A chain guard on an outdoor robot needs its rim: the wall that runs all round between the front sheet and the back plate.

The chain runs over two equal wheels, 173.5 mm apart. Its plates sweep 48.2 mm out from each axis. Under the middle of the lower run lies the chain tensioner's flange, 52 mm long. With a new chain its underside is 50 mm from the line through the axes; it moves up as the chain wears, and can be let down 3 mm to fit a chain. The front sheet is 2 mm stainless 304, with ends of 53 mm radius about the same axes and straight sides; the rim joins it from behind for good and should end flush with its edge. The back plate has the same form with 50.5 mm radius. From that plate's outer face to the back of the front sheet is 30 mm. The guard is lifted off for chain service, so the rim must not bind on the back plate.

It takes knocks from stones but no chain load. We build 200 robots a year with two guards each.

At 400 a year a drawn cover wouldn't repay its press tool, so I bend the rim from a strip. It is 2 mm stainless 304, 30 mm wide and about 674 mm long, laser-cut and rolled round at both ends.

With its outside at 53 mm radius, the inside is at 51 mm. That leaves 2.8 mm to the chain's plates, but only 1 mm to the tensioner's flange. Let right down, the flange would stand 2 mm into the rim, so the tensioner is set before the guard goes on. The rim's inside also lies 0.5 mm outside the back plate's edge all round, so the guard lifts off freely. The band ends level with that plate's outer face, and the narrow slit left there isn't watertight.

The strip's ends meet in the middle of the lower straight run with a 0.2 mm gap for the weld. On a straight run they butt squarely, which they wouldn't on a rolled end, and there the seam is least seen. It faces the tensioner's flange, so the weld must be ground flush inside too, before the front sheet is joined on.

The model, in CadQuery:

```python
"""Case band."""

import cadquery as cq

COVER = 2
CENTRES = 173.5
CASE_R = 53
CASE_X = 360
BACK_X = 320
BACK_T = 8
CASE_DEPTH = CASE_X - BACK_X - BACK_T  # from the back plate's outer face to the front sheet's; a 0.5 mm slit stays round the plate's edge
BAND_GAP = 0.2


def make_case_band():
    """One strip, rolled at both ends of the case and closed on its lower run."""
    depth = CASE_DEPTH - COVER
    inner_r = CASE_R - COVER
    return (
        cq.Workplane("XY")
        .slot2D(CENTRES + 2 * CASE_R, 2 * CASE_R)
        .slot2D(CENTRES + 2 * inner_r, 2 * inner_r)
        .extrude(depth)
        .cut(
            cq.Workplane("XY")
            .center(0, -CASE_R)
            .rect(BAND_GAP, 3 * COVER)
            .extrude(depth)
        )
    )


result = make_case_band()
```
